Holds the left end of a grab bar under a machine's control pendant. People turn the pendant by this bar.

- Datum: the pendant's flat bottom face, its front plane and its centreline.
- Bar: 20 mm tube, axis 45.5 mm below the bottom face and 1 mm in front of the front plane, ending 174.9 mm left of the centreline. It must not slide out to the left.
- Pendant: 3 mm sheet with two holes for M5 × 12 screws, put in from inside, 165 mm left of the centreline, 28 and 42 mm behind the front plane.
- Load: a 200 N pull on the bar in any direction, all of it on one end at worst.
- Seen and touched daily, with oily hands.
- 20 a year.

The bar hangs below and in front of its screws, so the bracket is a bent arm. I mill its outline from 6061-T6 plate, 48 mm wide, and paint it. For 20 a year that needs no pattern or die.

The bar's seat is a 20.2 mm blind hole, 20 mm deep, bored from the inner side. The bar enters 19.9 mm, and the closed end keeps it from sliding out to the left. A 20 mm hole would be no wider than the bar, and a tube at the top of its tolerance, or any paint in the hole, would keep the bar out. So the hole has 0.2 mm for the tube's tolerance, and it is masked when the bracket is painted. At least 2.9 mm of metal stays round it.

The top face lies on the pendant from 16 to 58 mm behind the front plane, so it reaches past both screws. A 200 N pull forward makes 9.1 N·m at that face; the bracket tips on its front edge and loads the rear screw with about 0.3 kN. The M5 screws enter 9 mm of thread, plenty in aluminium.

The outline's free corners are rounded with 6 to 11 mm radii, for the hands that use it. Those radii leave the edges round both side faces sharp, and hands meet them too, so these have a 1 mm chamfer. Only the two edges that lie on the pendant go without, which keeps the top face its full 48 mm wide. At the mouth of the bar's hole, the chamfer leaves 1.9 mm of the 2.9 mm of metal.

CAD program (build123d, mm):

```python
"""Left grip bracket.

The origin lies on the pendant's front plane, 197.5 above its bottom face and 179 left of its centreline; x points right, y up and z forward.
"""

import math
from build123d import *

X, Y, Z = Vector(1, 0, 0), Vector(0, 1, 0), Vector(0, 0, 1)
ADD, CUT = Mode.ADD, Mode.SUBTRACT
STANDING = (Align.CENTER, Align.CENTER, Align.MIN)
PITCH = {3: 0.5, 4: 0.7, 5: 0.8, 6: 1, 8: 1.25, 10: 1.5, 12: 1.75, 16: 2}
CLEARANCE = {3: 3.4, 4: 4.5, 5: 5.5, 6: 6.6, 8: 9, 10: 11, 12: 13.5}
COUNTERBORE = {3: 6.5, 4: 8, 5: 10, 6: 11, 8: 15, 10: 18, 12: 20}
CAP_HEAD = {3: (5.5, 2.5), 4: (7, 3), 5: (8.5, 4), 6: (10, 5), 8: (13, 6), 10: (16, 8), 12: (18, 10)}  # across, key
BUTTON_HEAD = {3: (5.7, 1.65, 2), 4: (7.6, 2.2, 2.5), 5: (9.5, 2.75, 3), 6: (10.5, 3.3, 4)}  # across, high, key
HEXAGON = {6: (10, 4, 5.2), 8: (13, 5.3, 6.8), 10: (16, 6.4, 8.4), 12: (18, 7.5, 10.8)}  # flats, head, nut
CAP = "ISO4762"
BUTTON = "ISO7380"
HEX = "ISO4017"


def facing(at, way, across=None):
    """A place whose z points along way, and whose x points along across."""
    way = Vector(way)
    return Plane(at, x_dir=across or (Y * way.X if abs(way.X) > 0.99 else X), z_dir=way).location


def grid(xs, ys, zs):
    """Every point with one of these x, y and z."""
    xs, ys, zs = [v if isinstance(v, (tuple, list, range)) else [v] for v in (xs, ys, zs)]
    return [(x, y, z) for x in xs for y in ys for z in zs]


def both(half, middle=0):
    return (middle - half, middle + half)


def polar(radius, angle, centre=(0, 0)):
    return (centre[0] + radius * math.cos(math.radians(angle)), centre[1] + radius * math.sin(math.radians(angle)))


class Screws:
    """Like screws of one joint: places under their heads, the way the heads look, and the grip down to the tapped face."""

    def __init__(self, kind, d, length, way, grip, places):
        self.kind, self.d, self.length, self.way, self.grip, self.places = kind, d, length, way, grip, places
        self.standard = f"{kind} M{d}x{length}"

    def seats(self, frame=Location(), down=0):
        return [frame * facing(at, self.way) * Pos(0, 0, -down) for at in self.places]

    def clear(self, frame=Location(), sunk=0):
        """Drills the clearance holes, with counterbores if the heads are sunk."""
        r, wide = CLEARANCE[self.d] / 2, COUNTERBORE[self.d] / 2
        top = [(0, r), (0, wide), (sunk, wide), (sunk, 0)] if sunk else [(0, r), (0, 0)]
        sink([(-self.grip, 0), (-self.grip, r), *top], self.seats(frame))

    def tap(self, frame=Location(), through=0):
        add(self.tapped(frame, through), mode=CUT)

    def tapped(self, frame, through=0):
        """The tapped holes, through a wall, or blind: two pitches past the tip, and drilled two more."""
        r, pitch = self.d / 2, PITCH[self.d]
        deep = through or math.ceil(self.length - self.grip + 2 * pitch)
        core = [(-deep, 0)] if through else [(-deep, r - pitch / 2), (-deep - 2 * pitch, r - pitch / 2), (-deep - 2 * pitch, 0)]
        return holes([(0, 0), (0, r), (-deep, r), *core], self.seats(frame, self.grip))

    def piece(self):
        return make_screw(self.kind, self.d, self.length)

    def copies(self, *frames):
        return copies(self.piece(), [seat for frame in frames for seat in self.seats(frame)])


PENDANT_SIZE = (495, 395, 130)
FRAME_T = 3
GRIP_X = 179
GRIP_W = 48
GRIP_BAR = (-243, 1)
GRIP_D = 20
GRIP_PLAY = 0.2  # the hole is so much wider than the bar, for the tube's tolerance; it is masked from paint
GRIP_BREAK = 1  # chamfer of the side faces' edges, which hands meet
GRIP_SCREWS = Screws(CAP, 5, 12, Y, FRAME_T, grid(both(GRIP_X - 14), FRAME_T - PENDANT_SIZE[1] / 2, (-28, -42)))


def copies(piece, places, frame=Location()):
    return [frame * place * piece for place in places]


def outline(points):
    """A sketch through the corners (u, v) or (u, v, radius)."""
    area = sum(a[0] * b[1] - b[0] * a[1] for a, b in zip(points, [*points[1:], points[0]]))
    with BuildSketch() as sketch:
        Polygon(*[p[:2] for p in (points if area > 0 else points[::-1])], align=None)
        for u, v, *radius in points:
            if radius and radius[0]:
                fillet(sketch.vertices().sort_by_distance((u, v, 0))[0], radius[0])
    return sketch.sketch


def prism(shape, axis, span, mode=ADD):
    """Extrudes corners or a sketch over a span of an axis; (u, v) are (y, z) on X, (x, z) on Y and (x, y) on Z."""
    plane = Plane.YZ if axis is X else Plane.XZ if axis is Y else Plane.XY
    sketch = outline(shape) if isinstance(shape, list) else shape
    extrude(Pos(axis * min(span)) * plane.location * sketch, amount=abs(span[1] - span[0]), dir=axis, mode=mode)


def boss(d, places, way, length, mode=ADD):
    """Cylinders from a point, or from each of a list, along a way."""
    with Locations(*[Plane(at, z_dir=way).location for at in (places if isinstance(places, list) else [places])]):
        Cylinder(d / 2, length, align=STANDING, mode=mode)


def bore(d, places, way, depth):
    boss(d, places, way, depth, CUT)


def turn(profile, axis=Z, mode=ADD, at=(0, 0, 0)):
    """Revolves the corners (place along the axis, radius[, fillet]) about the axis through at."""
    plane = Plane(at, x_dir=axis, z_dir=Y if axis is Z else Z)
    revolve(plane.location * outline(profile), Axis(at, axis), mode=mode)


def holes(profile, places):
    with BuildPart() as hole:
        turn(profile)
    return copies(hole.part, places)


def sink(profile, places):
    """Cuts a stepped hole at each place."""
    add(holes(profile, places), mode=CUT)


def hexagon(flats, axis, span, mode=ADD, centre=(0, 0)):
    prism([polar(flats / math.sqrt(3), 60 * k, centre) for k in range(6)], axis, span, mode)


def make_screw(kind, d, length):
    with BuildPart() as screw:
        shank = [(-length, 0), (-length, 0.4 * d), (0.1 * d - length, d / 2), (0, d / 2)]
        if kind == CAP:
            across, key = CAP_HEAD[d]
            turn([*shank, (0, across / 2), (0.9 * d, across / 2), (d, 0.45 * across), (d, 0)])
            hexagon(key, Z, (0.45 * d, d), CUT)
        elif kind == BUTTON:
            across, high, key = BUTTON_HEAD[d]
            turn([*shank, (0, across / 2), (0.15 * high, across / 2), (0.65 * high, 0.39 * across), (high, 0.25 * across), (high, 0)])
            hexagon(key, Z, (0.4 * high, high), CUT)
        else:
            turn([*shank, (0, 0)])
            if kind == HEX:
                hexagon(HEXAGON[d][0], Z, (0, HEXAGON[d][1]))
            else:
                hexagon(d / 2, Z, (-0.4 * d, 0), CUT)
    return screw.part


side = 1

top, (v, w) = -PENDANT_SIZE[1] / 2, GRIP_BAR
with BuildPart() as bracket:
    prism([(top, -16), (top, -58), (top - 14, -58, 6), (v - 13, w - 12, 10), (v - 13, w + 13, 8), (v + 14, w + 13, 10), (top - 12, -16, 11)], X, both(GRIP_W / 2))
    # All edges round the side faces, but for those on the pendant
    chamfer([edge for edge in bracket.edges() if abs((edge @ 0.5).X) > 1 and (edge @ 0.5).Y < top - 1], GRIP_BREAK)
    bore(GRIP_D + GRIP_PLAY, (side * GRIP_W / 2, v, w), X * -side, 20)
    GRIP_SCREWS.tap(Pos(side * GRIP_X, 0))

result = bracket.part
```
